A vacuum oven's hot chamber passes through the front of its cabinet. This part insulates the sheet-metal front, which must stay below 65 °C, from the heat behind it.

Positions are from the chamber's axis, seen from the front.

- Depth: 25 mm between the front sheet and a 334 mm square collar on the chamber, at up to 220 °C.
- Chamber: 294 mm square outside, 36 mm corner radii. It slides in from behind after this part, with the collar and the pillars already on it.
- Sixteen pillars of 12 mm diameter cross the gap, four per side: 157 mm out, at ±36 and ±108 mm along. They move 0.5 mm outward when hot.
- Door catch: 12 × 20 mm, 21 mm deep, centred 174 mm left.
- Hinge bar: 354 mm high, from 173 to 213 mm right.
- It stands on a bearer 268.8 mm below the axis.
- It enters through the cabinet's rear mouth, 420 × 493 mm.
- The shop stocks no glass wool.
- Yearly quantity: 400.

The board fills the 25 mm between collar and front, which keeps hot air off most of the sheet. Ceramic fibre board bears the collar's heat and stands upright on its lower edge without fixings. It is knife-cut from 25 mm slab, and every opening goes straight through, so no pockets have to be carved.

The outline is 416 × 488 mm, as large as will pass the 420 × 493 mm rear mouth with a little room. The central opening is 296 mm square with 37 mm radii, 1 mm clear of the chamber all round. Cut to the chamber's own 294 mm, it would leave no room for the chamber to slide in, nor for the 0.5 mm that each of its sides moves out when hot. The collar covers this gap from behind.

Each pillar gets a slot 14 mm wide, its round end centred on the pillar and its other end open to the chamber opening. That leaves 1 mm round the pillar. A 13 mm slot would leave 0.5 mm, which is too little: the pillars at ±108 mm also move 0.4 mm along their side when hot, over 0.6 mm in all. Closed holes of 14 mm would leave only 2 mm of board beside the chamber opening, and the chamber could break it as it slides in with its pillars. The collar reaches 3 mm past the slots' ends and covers them from behind. The piece needs careful handling until the chamber is in place.

The catch gets an 18 × 26 mm window, 3 mm clear all round. The hinge bar gets a notch 358 mm high, open at the board's right edge because the bar reaches past it. This clears the bar's ends by 2 mm. The notch's inner edge is 171 mm right, also 2 mm clear; at 173 mm it would lie on the bar's edge, and the board could catch there as it goes in. This leaves 7 mm of board beside the pillar slots.

The model, in CadQuery:

```python
"""Front batt. Lies between the front and the collar, with room for the pillars, the catch and the hinge bar"""

import cadquery as cq

BASE_Z = 18
SHEET = 1.2
FLOOR_Z = BASE_Z + SHEET
AXIS_Z = 300
BEARER_H = 12
RIM_SCREW_AT, RIM_SCREW_ROW = 157, [72 * (i - 1.5) for i in range(4)]
BORE = 286
BORE_R = 32
WALL = 4
SKIN = BORE / 2 + WALL
CHAMBER_ROOM = 1  # all round; lets the chamber slide in and grow 0.5 when hot
PILLAR_D = 12
PILLAR_L = 25
PILLAR_ROOM = PILLAR_D + 2  # the pillars move over 0.6 when hot
BATT_Z = FLOOR_Z + BEARER_H
SIDE_BATT_H = 488
FRONT_BATT_W = 416
DOOR_W = 380
CATCH_X, CATCH_CUT = -174, (12, 20)
PIN_D = 8
FIXED_LEAF_HOLE = 14
BAR_W = 40
BAR_L = 354
BAR_HOLE = 9.5
DOOR_LEAF_T = 2.5
DOOR_LEAF_R = PIN_D / 2 + 0.15
PIN_X = DOOR_W / 2 + DOOR_LEAF_T + DOOR_LEAF_R

collar = (
    cq.Workplane("XY")
    .rect(2 * (SKIN + CHAMBER_ROOM), 2 * (SKIN + CHAMBER_ROOM))
    .extrude(PILLAR_L)
    .edges("|Z")
    .fillet(BORE_R + WALL + CHAMBER_ROOM)
)

wool = (
    cq.Workplane("XY")
    .moveTo(0, BATT_Z - AXIS_Z + SIDE_BATT_H / 2)
    .rect(FRONT_BATT_W, SIDE_BATT_H)
    .extrude(PILLAR_L)
    .cut(collar)
    .moveTo(CATCH_X, 0)
    .rect(CATCH_CUT[0] + 6, CATCH_CUT[1] + 6)
    .cutBlind(PILLAR_L)
    .moveTo(PIN_X - FIXED_LEAF_HOLE - BAR_HOLE + BAR_W / 2, 0)
    .rect(BAR_W + 4, BAR_L + 4)
    .cutBlind(PILLAR_L)
    # Each slot runs from pillar to pillar, across the chamber opening
    .pushPoints([(u, 0) for u in RIM_SCREW_ROW])
    .slot2D(2 * RIM_SCREW_AT + PILLAR_ROOM, PILLAR_ROOM, 90)
    .cutBlind(PILLAR_L)
    .pushPoints([(0, u) for u in RIM_SCREW_ROW])
    .slot2D(2 * RIM_SCREW_AT + PILLAR_ROOM, PILLAR_ROOM)
    .cutBlind(PILLAR_L)
)

result = wool
```
